- Closes the battery bay in the underside of a robotic mower, carries the pack and keeps hose jets out.
- Datum: centre of the bay's opening, on the floor's lower face. The opening is 71 x 99 mm (x, y) with 3 mm corners.
- The floor has six blind pilot holes for 3.5 mm screws, at (±26.5, ±61) and (±47, 0).
- A closed-cell gasket lies between door and floor: 2 mm thick, 84 x 112 mm outside, 6.8 mm wide. It seals when squeezed by about a third.
- The pack measures 69 x 95 mm and weighs 530 g. Its underside is 2.1 mm above the datum face, and foam over it presses it down.
- Shocks reach three times the pack's weight, 16 N.
- Nothing lower than 8 mm under the floor, screw heads included, because of the grass.
- 30,000 a year.

The door has to squeeze a soft gasket evenly and hold the pack up. At this volume it is moulded, in PP-GF30, which is stiff and indifferent to water.

The plate is 3 mm thick and 85 x 113 mm, with ears out to the six screws. Round each screw an 8 mm pad stands 1.35 mm high and lands on the floor. The gasket is thus squeezed from 2 to 1.35 mm, by 32%, however hard the screws are driven. The pads lie outside the gasket, so no screw pierces the seal.

A low rim enters the opening with 0.3 mm to spare all round, and locates both door and gasket. Five ribs across the short way stiffen the plate and end 2 mm above the floor's face, 0.1 mm under the pack's nominal position, so they carry it. The mould parts at the outer face, and rim and ribs draw straight off.

The model, in CadQuery:

```python
"""Battery door, drawn in the mower's place: the brief's datum lies at (-61.5, 0, 58), and z points up into the bay."""

import cadquery as cq

WALL = 3
DRAFT, LEAST_DRAFT = 1, 0.6  # degrees
TUB_LOW_Z = 58
BAY = (-97, -26, 49.5, 3)
GASKET_GAP = 1.35
DOOR_END_SCREWS, DOOR_SIDE_SCREWS = [(-88, 61), (-35, 61)], [(BAY[0] - 11.5, 0), (BAY[1] + 11.5, 0)]
MEDIUM = (3.5, 13, 2.8)

BAY_X = (BAY[0] + BAY[1]) / 2


def mirrored(points):
    return [(x, side * y) for x, y in points for side in (-1, 1)]


def level(z):
    return cq.Workplane("XY", origin=(0, 0, z))


def bay_prism(z0, z1, grow=0, draft=0):
    """The bay's outline, grown all round at z0, that narrows toward z1."""
    x0, x1, half, r = BAY
    outline = (
        cq.Sketch()
        .rect(x1 - x0 + 2 * grow, 2 * (half + grow))
        .vertices()
        .fillet(r + grow)
    )
    return cq.Workplane("XY", origin=(BAY_X, 0, z0)).placeSketch(outline).extrude(z1 - z0, taper=draft)


def door_screws():
    return mirrored(DOOR_END_SCREWS) + DOOR_SIDE_SCREWS


def make_door():
    face = TUB_LOW_Z - GASKET_GAP

    plate = bay_prism(face - WALL, face, 7)
    end_y = DOOR_END_SCREWS[0][1]
    ear_in, ear_out = end_y * 0.7, end_y + 6
    end_ears = (
        level(face - WALL)
        .pushPoints(mirrored([(x, (ear_in + ear_out) / 2) for x, _ in DOOR_END_SCREWS]))
        .rect(12, ear_out - ear_in)
        .extrude(WALL)
        .edges("|Z")
        .fillet(5)
    )
    side_ears = (
        level(face - WALL)
        .center(BAY_X, 0)
        .rect(DOOR_SIDE_SCREWS[1][0] - DOOR_SIDE_SCREWS[0][0] + 12, 12)
        .extrude(WALL)
        .edges("|Z")
        .fillet(5)
    )

    pegs = level(face - 1).pushPoints(door_screws()).circle(8 / 2).extrude(TUB_LOW_Z - face + 1, taper=DRAFT)

    # spigot that locates door and gasket
    spigot = bay_prism(face - 1, TUB_LOW_Z + 1, -0.3, DRAFT).cut(
        bay_prism(face - 2, TUB_LOW_Z + 2, -2.3, -DRAFT)
    )

    ribs = (
        level(face - 1)
        .pushPoints([(BAY_X, y) for y in (-40, -20, 0, 20, 40)])
        .rect(BAY[1] - BAY[0] - 4, 2)
        .extrude(TUB_LOW_Z + 2 - (face - 1), taper=LEAST_DRAFT)
    )

    clearances = (
        level(face - 4)
        .pushPoints(door_screws())
        .circle((MEDIUM[0] + 0.3) / 2)
        .extrude(TUB_LOW_Z + 1 - (face - 4))
    )

    return plate.union(end_ears).union(side_ears).union(pegs).union(spigot).union(ribs).cut(clearances)


result = make_door()
```
